The flat four-wire lead of a touch sensor, 0.6 mm thick, passes through the steel wall of a robot fingertip. Keep the steel from chafing it and hold it still, so that bending the finger doesn't tug at the sensor.

The way through is a rectangular slot, 1.4 mm wide and 2.0 mm high. Depth y counts from the knuckle's axis in a finger and from the tip joint's axis in the thumb, negative toward the sensor. The sensor's seat slopes across the slot's mouth, from y −5.6 at the foot to −4.5 at the top; in the thumb from −5.9 to −4.4. The wall's inner edge slopes too, from −2.7 to −1.7; in the thumb from −3.6 to −2.2. Nothing may rise above the seat, as the film lies on it. Behind the wall there are 2 mm of room.

One piece should serve four fingers and the thumb, so 15,000 a year. Glue may be used.

A soft block that fills the slot does both jobs: it keeps the lead off the steel, and once the block is bonded to the steel and the lead into the block, a pull ends there and not at the film. Both bonds need silicone adhesive, as other glues hardly hold on silicone. Silicone is soft enough not to cut the lead's cover, and pressing suits so small and plain a shape.

The outside is the slot's own 1.4 × 2.0 mm, so it can't turn. A round bore of 0.7 mm would suit the lead's thickness of 0.6 mm, but not its width: the lead is flat, and four wires side by side need up to 1.4 mm, twice what such a bore lets through. So the opening in the middle stands upright, 0.7 mm wide and 1.5 mm high, with a little room for glue. It leaves 0.35 mm of silicone at the sides and 0.25 mm above and below. The lead must be ordered at most 1.4 mm wide, enough for four wires of 0.3 mm side by side and 0.1 mm of cover at each edge.

The two sloping faces settle the length. The front stands at y −4.4, just level with the highest point of the thumb's seat and 0.1 mm below the finger's, so it never lifts the film. The back stands at −1.4, 0.3 mm beyond the furthest inner edge. That makes 3 mm, and the same piece fits all five digits.

CAD program (CadQuery, mm):

```python
"""Lead bush. Lines the way of a touch film's lead, which is bonded into it."""

import cadquery as cq

LEAD_WAY, TIP_LEAD_Z, LEAD_BUSH = (-3.4, -2), (80, 82), (-4.4, 3, 0.7, 1.5)      # for the touch film's lead; front and length of its bush, width and height of the opening for the flat lead

front, length, width, height = LEAD_BUSH
x, z = sum(LEAD_WAY) / 2, (TIP_LEAD_Z[1] - TIP_LEAD_Z[0]) / 2      # the opening's middle

result = (
    cq.Workplane("XZ", origin=(x, front, z))
    .rect(LEAD_WAY[1] - LEAD_WAY[0], 2 * z)
    .rect(width, height)
    .extrude(-length)
)
```
